Under the heating plate of a laboratory hot plate, rated for 300 °C, lies a steel drip well, and below that the floor of a steel tray. Design the insulation that fills the space between them and slows the heat on its way down to the electronics. Count on about 200 K across it.

Measured from the tray's floor and its centre:
- The well's underside is at 22 mm and must not be pushed up.
- The tips of M4 screws point inward through all four walls, 130 mm from the centre lines, at a height of 22 mm. Their nuts reach down to 18 mm.
- A tube of 114.3 mm for the leads stands on the axis.
- Four tubes of 16 mm stand at x ±65, y ±65.

The tubes belong to the well and come down from above, after the insulation is in. It rests on the floor, bears no load and isn't touched in use. One per unit, 300 units a year.

With the plate rated for 300 °C, foams and most plastics drop out. Ceramic fibre board stands the heat and keeps its shape without a frame. It is cut from flat board under dust extraction.

The board is 20 mm thick. Through its area of 0.055 m² it passes about 0.07 × 0.055 × 200 / 0.02 = 38 W. The space is 22 mm high, so 2 mm are left and the well doesn't press on it. A 25 mm board wouldn't go in.

It is 259 mm square with R3 corners. That brings its edge to 129.5 mm from the centre, just short of the screw tips at 130 mm.

The openings are 118.3 mm for the lead tube and 20 mm for the four small ones. All have 2 mm of room round the tube, so the well drops in without scraping fibre loose. The narrowest web between openings is 23 mm wide, which lets the board be handled without breaking.

The model, in OpenSCAD:

```openscad
// Floor insulation.

$fn = 96;

// diameter, wall
wire_tube = [114.3, 1.6];
mount_tube = [16, 1];
platen_r = 3;
mount_pitch = 130;
fibre = 259;
fibre_t = 20;
fibre_room = 2;

module rounded_square(size, r) {
    offset(r) square(size - 2 * r, center = true);
}

module at_mounts() {
    for (x = [-1, 1], y = [-1, 1])
        translate([x, y] * mount_pitch / 2) children();
}

linear_extrude(fibre_t)
    difference() {
        rounded_square(fibre, platen_r);
        circle(wire_tube[0] / 2 + fibre_room, $fn = 192);
        at_mounts() circle(mount_tube[0] / 2 + fibre_room);
    }
```
